Needed: the gear that takes the torque out of a tiny gear motor and passes it to a lead screw beside it, in the thumb of a robotic hand.
- The screw's axis is parallel, 9.0 mm away, and must turn at the motor's output speed. The gear on the screw will be cut to match yours.
- Room: a round chamber 10 mm across and 3 mm deep.
- The motor's output is a socket, 3.04 mm in bore and 3.6 mm deep. The first 1.6 mm are round; below that it has a flat 1.12 mm from the axis. Its mouth stands 0.2 mm into the chamber. It also has to carry the gear, as there is no other bearing.
- Torque up to 69 mN m, speed up to 1,400 rpm, both directions, greased.
- Two in each hand, 2,000 a year.

Equal speeds on 9 mm centres mean two equal gears with a pitch diameter of 9 mm. I take 30 teeth of module 0.3. That gives an outside diameter of 9.6 mm, which clears the 10 mm chamber. The face is 2 mm wide and leaves space at both ends.

The tooth force is 69 / 4.5 = 15.3 N. With a form factor of about 0.36 the tooth root sees 15.3 / (2 × 0.3 × 0.36) = 71 MPa, which 303 stainless steel bears well.

Gear and shaft are one piece, turned and then hobbed, because a 3 mm shaft pressed into so thin a gear would be one more fit to go wrong. The shaft is 2.99 mm in diameter and 3.4 mm long. Its round part centres the gear in the socket's mouth, and a flat on the last 2 mm, 1.1 mm from the axis, takes the torque. The teeth are thinned a little for backlash.

The socket alone doesn't keep the gear in: a dry shaft has 0.05 mm of play there, and the gear could creep 3 - 0.2 - 2 = 0.8 mm out, until it rubs on the chamber's floor and the teeth have lost 0.8 / 2 = 40% of their overlap. So I set the shaft with a little retaining compound on its flatted end, with the gear pushed up against the socket's mouth; the flat still takes the torque. Shaft and socket are degreased first, and the shaft gets an activator, as the compound cures slowly on stainless steel. None may run out into the motor's bearing, and the teeth are greased only once it has set.

The model, in CadQuery:

```python
"""Motor pinion. The socket's mouth lies at z = -6: the teeth are below it, and the shaft points up into the socket."""

import math
import cadquery as cq

SCREW_D = 3
SCREW_FLAT = 1.1
SCREW_TAIL = 8
JOURNAL = SCREW_D - 0.01
MODULE, TEETH, GEAR_WIDTH, BACKLASH = 0.3, 30, 2, 0.03
GEAR_FACE, PINION_SHAFT = GEAR_WIDTH - SCREW_TAIL, 3.4
TWIN_PITCH = MODULE * TEETH


def turned(point, angle):
    c, s = math.cos(math.radians(angle)), math.sin(math.radians(angle))
    return point[0] * c - point[1] * s, point[0] * s + point[1] * c


def gear_blank():
    """Involute teeth of 20 degrees, with a tooth on +x."""
    pitch = TWIN_PITCH / 2
    base, involute = pitch * math.cos(math.radians(20)), lambda a: math.tan(a) - a
    radii = (pitch - 1.25 * MODULE, base, pitch, pitch + MODULE)
    halves = [math.degrees((math.pi * MODULE / 2 - BACKLASH) / TWIN_PITCH + involute(math.radians(20)) - involute(math.acos(min(base / r, 1)))) for r in radii]
    gear = cq.Workplane("XY", origin=(0, 0, -SCREW_TAIL))
    for k in range(TEETH):
        rising, falling = ([turned((r, 0), 360 * k / TEETH + side * half) for r, half in zip(radii, halves)] for side in (-1, 1))
        gear = gear.lineTo(*rising[0]) if k else gear.moveTo(*rising[0])
        gear = (
            gear.lineTo(*rising[1])
            .threePointArc(rising[2], rising[3])
            .lineTo(*falling[3])
            .threePointArc(falling[2], falling[1])
            .lineTo(*falling[0])
        )
    return gear.close().extrude(GEAR_WIDTH)


shaft = cq.Workplane("XY", origin=(0, 0, GEAR_FACE)).circle(JOURNAL / 2).extrude(PINION_SHAFT)

# the flat drives; retaining compound on this end only keeps the gear in
flat_start = GEAR_FACE + PINION_SHAFT - GEAR_WIDTH
flat = cq.Workplane("XY", origin=(-2, SCREW_FLAT, flat_start)).box(4, 2 - SCREW_FLAT, -flat_start, centered=False)

result = gear_blank().union(shaft).cut(flat)
```
